A 14.5 kg battery stands in a tray in a small vehicle, with a metal strap over it. Metal on metal would rattle and wear the paint, so your part goes between.

The battery's top is 288 mm along the strap, with 5 mm rounded edges. The strap is 30 mm wide and flat for 283 mm inside its bends. Screwed down, it stands 4 mm above the battery. Battery height and strap bends together may vary by 1 mm either way, and the part must still press.

The tray and a rear stop hold the battery lengthwise; this part only keeps it down over floor joints. Take 140 N upward. When a fitter slackens the strap, the part must stay with the strap while the battery slides out beneath.

Foam sheet takes up the height error without a close fit. At 6 mm free thickness it is squeezed by 2 mm in the 4 mm gap. With the gap 1 mm wider it is still squeezed by 1 mm, and with it 1 mm narrower by 3, half its thickness.

The pad is as wide as the strap, 30 mm, so nothing hangs over to catch the battery as it slides out. It is 252 mm long. That stops 18 mm short of each end of the battery, clear of the rounded edges and of the strap's bends. Over 252 × 30 = 7,560 mm², an upward jolt of 140 N adds only 0.02 MPa.

A steel-rule die cuts the outline in one stroke from plain sheet. The corners are rounded to 4 mm, so that they don't peel. Acrylic tape holds the pad to the strap.

The model, in FreeCAD:

```python
"""Strap pad. Drawn at its free thickness; the strap squeezes it onto the battery."""

import FreeCAD as App
import Part
from FreeCAD import Vector

BATTERY = (288, 160, 164)
STRAP_W = 30
FOAM_T = 6


def block(width, length, z0, z1, radius=1):
    box = Part.makeBox(width, length, z1 - z0, Vector(-width / 2, -length / 2, z0))
    corners = [
        e for e in box.Edges
        if abs(e.Vertexes[0].Z - e.Vertexes[-1].Z) > 1e-6
    ]
    return box.makeFillet(radius, corners)


pad = block(BATTERY[0] - 36, STRAP_W, 0, FOAM_T, radius=4)

result = pad
Part.show(result)
```
